Roof of a robot's box arm, whose floor and walls are aluminium. x runs from the shoulder axis, y from the arm's middle, z from the floor.
- Side walls: inner faces at y ±75 round the shoulder, narrowing from x 112 to ±49 between 158 and 472, then widening again to ±75 at 518. Their edge is level at z 120 and falls by 18.5° behind x 139; notches 10.6 wide and 2 deep at x 200 and 320.
- Tools must reach eight M8 screws on Ø80 round the shoulder, with 21 mm washers, and M4 screws at (0, ±52), (−37, ±37), (84, ±22), (92, −44) and (98, ±22); beside the motor, also a cable clamp's two screws at (497, ±22).
- A motor on a plate 84 mm wide lifts out upward; the plate's rear edge is at x 517. The roof may end at 550.
- Covers and fittings need M4 threads at (−40, ±52), (62, ±65), (427, ±42) and (528, ±57).
- Load: the payload bends the arm with 290 N m at x 139.
- 100 a year.

The roof closes the box, so it should be one sheet from shoulder to motor. It is 4 mm 5052 with a single 18.5° bend at x 139. Under load it is pulled: 290 N m over 125 mm between roof and floor is 2.3 kN, or 6 MPa in the 97 mm wide waist. The weakest section is beside the shoulder opening, at the thread holes at x 62. There the moment has grown to 335 N m and the box is only 99 mm high: 3.6 kN along the slope, or 34 MPa in two strips 13.3 mm wide. Even with no help from the walls, that is about half of the 65 MPa at which 5052 yields where welding has softened it. Strength is no issue; the sheet is there for stiffness and for clean welds.

It fits between the walls with a 0.3 mm gap, which opens to as much as 1.3 mm along the tapers behind the bend, and stands 2 mm above them, which leaves a step for the weld. Tabs at x 200 and 320 rest in the walls' notches and set its height.

The shoulder opening runs from x −58 to 106 and 56 mm to each side, with large corner radii, so all the screws are in reach. Its edges would be sharp where hands reach in, and so would the bay's: all of these are broken by 0.3 mm, above and below. A bay 92 mm wide from x 509 lets the motor plate out, and its neck, 56 mm wide from x 490, gives reach to the cable clamp's screws. The eight threads are clinch nuts in 5.4 mm holes, as 4 mm of soft sheet would hold few turns. Their holes stay unbroken, for the nuts to grip. Such nuts want about 7 mm from their centre to an edge, and with a rear corner radius of 50 mm the two at x −40 would have only 5.5 mm to the shoulder opening: the radius is 55 mm, which gives them 7.4 mm.

The model, in build123d:

```python
"""Arm top."""

import math
from build123d import *

REACH = 630
BREAK = 0.3  # the outline's upper edges and all edges of shoulder opening and bay are broken by this much
END_Y, WAIST_Y, WALL_T, WALL_H, BEND_R = 79, 53, 4, 120, 5
TAPER_X, WAIST_X = 112, 158  # from either axis
CHEEK_X, NOSE_X, NOSE_Y = REACH + 3, REACH + 66, 38
KNEE_X, SLOPE, TOP_T, TOP_PROUD = 139, 18.5, 4, 2
TOP_TABS = (200, 320)
TAB_W = 10
ROOT_GAP = 0.3
OPENING_X, OPENING_Y = (-58, 106), 56  # in the top, under the shoulder lid
TOP_END_X, BAY_X, BAY_Y, BAY_NECK_X, BAY_NECK_Y = 546, 509, 46, 490, 28
LID_SCREWS = [(x, s * y) for x, y in ((-40, 52), (62, 65)) for s in (-1, 1)]
COLLAR_SCREWS = [(528, -57), (528, 57)]
FITTING_SCREWS = [(427, -42), (427, 42)]  # on the top, for the user's fittings
CLINCH_D = 5.4
TOP_H = WALL_H + TOP_PROUD


def sin(a):
    return math.sin(math.radians(a))


def cos(a):
    return math.cos(math.radians(a))


def tan(a):
    return math.tan(math.radians(a))


def rounded(corners):
    """A face from corners (x, y) or (x, y, radius)."""
    face = Face(Wire.make_polygon([c[:2] for c in corners]))
    for x, y, radius in (c for c in corners if len(c) > 2):
        face = face.fillet_2d(radius, [face.vertices().sort_by_distance((x, y, 0))[0]])
    return face if face.normal_at().Z > 0 else -face


def both_sides(corners):
    """Corners of one side, followed by their mirror images."""
    return corners + [(c[0], -c[1], *c[2:]) for c in reversed(corners)]


WALL_LINE = [(0, END_Y), (TAPER_X, END_Y), (WAIST_X, WAIST_Y), (REACH - WAIST_X, WAIST_Y), (REACH - TAPER_X, END_Y), (CHEEK_X, END_Y), (NOSE_X, NOSE_Y), (NOSE_X, 0)]
SLOPE_PLANE = Plane((KNEE_X, 0, TOP_H), x_dir=(cos(SLOPE), 0, sin(SLOPE)), z_dir=(-sin(SLOPE), 0, cos(SLOPE)))
TAPER = math.degrees(math.atan2(END_Y - WAIST_Y, WAIST_X - TAPER_X))


def along_slope(x):
    return (x - KNEE_X) / cos(SLOPE)


def wall_line(inward):
    """The wall's corners on a line so far inside its outer face, each with its bend's angle (positive turns inward)."""
    points = [Vector(p) for p in WALL_LINE]
    ways = [(b - a).normalized() for a, b in zip(points, points[1:])]
    result = []
    for p, a, b in zip(points, ways[:1] + ways, ways + ways[-1:]):
        q = p + Vector(a.Y + b.Y, -a.X - b.X) * inward / (1 + a.dot(b))
        result.append((q.X, q.Y, -math.degrees(math.atan2(a.cross(b).Z, a.dot(b)))))
    return result


KNEE_SETBACK = (BEND_R + TOP_T) * tan(SLOPE / 2)
KNEE_Y = END_Y - WALL_T - (KNEE_X + KNEE_SETBACK - wall_line(WALL_T)[1][0]) * tan(TAPER) - ROOT_GAP


def top_rear_blank():
    """The sloping part of the top, in its own plane; x counts from the knee."""
    y, centre = END_Y - WALL_T - ROOT_GAP, along_slope(0)
    on_end = lambda a: (centre - y / cos(SLOPE) * sin(a), y * cos(a))
    corner, rear, front = along_slope(wall_line(WALL_T)[1][0] - 2), along_slope(OPENING_X[0]), along_slope(OPENING_X[1])
    with BuildSketch() as blank:
        with BuildLine():
            Polyline(both_sides([(centre, y), (corner, y), (-KNEE_SETBACK - 1, KNEE_Y + 1), (-KNEE_SETBACK, KNEE_Y)]))
            for a in (0, 60, 120):
                ThreePointArc(on_end(a), on_end(a + 30), on_end(a + 60))
        make_face()
        add(rounded(both_sides([(rear, OPENING_Y, 55), (front, OPENING_Y, 30)])), mode=Mode.SUBTRACT)  # 55 keeps the edge clear of the rear clinch nuts
        with Locations([(along_slope(a), b) for a, b in LID_SCREWS]):
            Circle(CLINCH_D / 2, mode=Mode.SUBTRACT)
    return blank.sketch


def top_front_blank():
    """The level part of the top."""
    _, _, waist, flare, shoulder = [(x, y) for x, y, _ in wall_line(WALL_T + ROOT_GAP)[:5]]
    with BuildSketch() as blank:
        add(rounded(both_sides([(KNEE_X + KNEE_SETBACK, KNEE_Y), (*waist, 8), (*flare, 8), (*shoulder, 4), (TOP_END_X, shoulder[1]), (TOP_END_X, BAY_Y, 4),
                                (BAY_X, BAY_Y, 8), (BAY_X, BAY_NECK_Y, 4), (BAY_NECK_X, BAY_NECK_Y, 4)])))
        with Locations([(x, 0) for x in TOP_TABS]):
            Rectangle(TAB_W, 2 * WAIST_Y)
        with Locations(COLLAR_SCREWS + FITTING_SCREWS):
            Circle(CLINCH_D / 2, mode=Mode.SUBTRACT)
    return blank.sketch


with BuildPart() as top:
    extrude(Plane.XY.offset(TOP_H) * top_front_blank(), amount=TOP_T, dir=(0, 0, -1))
    extrude(SLOPE_PLANE * top_rear_blank(), amount=TOP_T, dir=-SLOPE_PLANE.z_dir)
    upper, lower = ([f for f in top.faces() if s * f.normal_at().Z > 0.9] for s in (1, -1))
    outline = [e for f in upper for e in f.outer_wire().edges()]
    opening = [e for f in upper + lower for w in f.inner_wires() if len(w.edges()) > 1 for e in w.edges()]  # not the clinch nuts' round holes
    bay = [e for f in lower for e in f.outer_wire().edges() if e.center().X > BAY_NECK_X - 1 and abs(e.center().Y) < BAY_Y + 4]
    chamfer([e for e in outline + opening + bay if math.hypot(e.center().X - KNEE_X, e.center().Y) > BEND_R], BREAK)
    with BuildSketch(Plane.YZ.offset(KNEE_X + KNEE_SETBACK)):
        with Locations((0, TOP_H - TOP_T / 2)):
            Rectangle(2 * KNEE_Y, TOP_T)
    revolve(axis=Axis((KNEE_X + KNEE_SETBACK, 0, TOP_H - TOP_T - BEND_R), (0, -1, 0)), revolution_arc=SLOPE)

result = top.part
```
